A toy kitten has a soft silicone tail that children will pull. This part is the stiff core that holds the tail to the body.

Datum: centre of the socket floor in the kitten's back, z up.
- Socket: 10.6 mm across at the floor, about 6 mm deep on its axis, widening 0.9° a side. A flat 4.4 mm behind the centre runs 2.5 mm up.
- The floor is 2 mm thick, with a 3.3 mm hole on the axis, reached from inside the body.
- The silicone fills the socket from z = 3 mm up. Its stem is about 9 mm across, and its centreline runs from z = 5.5 mm on the axis to 4.5 mm back at z = 10.3 mm.
- The silicone cures hot, at about 150 °C.
- 90 N upward pull on the tail; it must not turn in the socket.
- 100,000 a year.

The silicone is moulded round this part, so it must stay stiff at curing heat. ABS would soften; 30 % glass-filled nylon does not. It is injection moulded, parted along the blade.

The foot is a 10.4 mm plug, 3 mm high, with a flat 4.3 mm behind its centre against turning. A 2.4 mm pilot, 6.4 mm deep, takes a 3 × 8 screw from inside the body. After the 2 mm floor, 6 mm of screw is left in the plastic. A 5.4 mm boss carries the pilot up past the plug.

From the boss a blade 3 mm thick follows the tail's centreline and ends in a 6 mm round head. That leaves more than 1 mm of silicone round it in the 9 mm stem. Silicone flows through a 3 mm eye in the head and locks there, which backs up the bond. Beside the eye 3 × 3 mm of nylon remains, 10 MPa at 90 N.

The part in OpenSCAD (millimetres):

```openscad
// Tail root. The centre of the socket floor is at (0, 44, 28); y runs back and z up.

$fn = 96;
EPS = 0.01;

// degrees a side: the pilot; the boss
DRAFT = 0.6;
BOSS_DRAFT = 1.0;

TAIL_ROOT = 44;
TAIL_ROOT_D = 10.6;
TAIL_FOOT = 28;
TAIL_FLAT = 4.3;
TAIL_STEP = 31;
TAIL_BOSS = [5.4, 4.6];   // diameter, length
TAIL_BLADE = [3, 6];      // thick, wide
TAIL_EYE_D = 3;
TAIL_PILOT = [2.4, 6.4];  // diameter, depth
TAIL = [[44, 33.5], [48.5, 38.3]];  // y, z

// A round boss or hole, upward from the origin; it widens by draft.
module cone(d, long, draft = 0) {
    cylinder(h = long, r1 = d / 2, r2 = d / 2 + long * tan(draft));
}

// The hole for a tapping screw; it narrows toward its floor.
module pilot(d, deep) {
    translate([0, 0, -EPS])
        cone(d + 2 * EPS * tan(DRAFT), deep + EPS, -DRAFT);
}

// The tail's root: round, with a flat behind that keeps it from turning.
module tail_socket() {
    difference() {
        translate([0, TAIL_ROOT, TAIL_FOOT])
            cone(TAIL_ROOT_D - 0.2, TAIL_STEP - TAIL_FOOT, 0.9);
        translate([-6, TAIL_ROOT + TAIL_FLAT, TAIL_FOOT - EPS])
            cube([12, 3, 2.5 + EPS]);
    }
}

module tail_pilot() {
    translate([0, TAIL_ROOT, TAIL_FOOT])
        pilot(TAIL_PILOT[0], TAIL_PILOT[1]);
}

// The upright blade, with the eye at its end.
module tail_blade() {
    thick = TAIL_BLADE[0];
    wide = TAIL_BLADE[1];
    run = TAIL[1] - TAIL[0];

    rotate([90, 0, 90])
        linear_extrude(height = thick, center = true)
            difference() {
                union() {
                    translate(TAIL[1])
                        circle(d = wide);
                    translate(TAIL[0])
                        rotate(atan2(run[1], run[0]))
                            translate([0, -(wide - 0.6) / 2])
                                square([norm(run), wide - 0.6]);
                }
                translate(TAIL[1])
                    circle(d = TAIL_EYE_D);
            }
}

module tail_root() {
    difference() {
        union() {
            tail_socket();
            translate([0, TAIL_ROOT, TAIL_STEP])
                cone(TAIL_BOSS[0], TAIL_BOSS[1], -BOSS_DRAFT);
            tail_blade();
        }
        tail_pilot();
    }
}

tail_root();
```
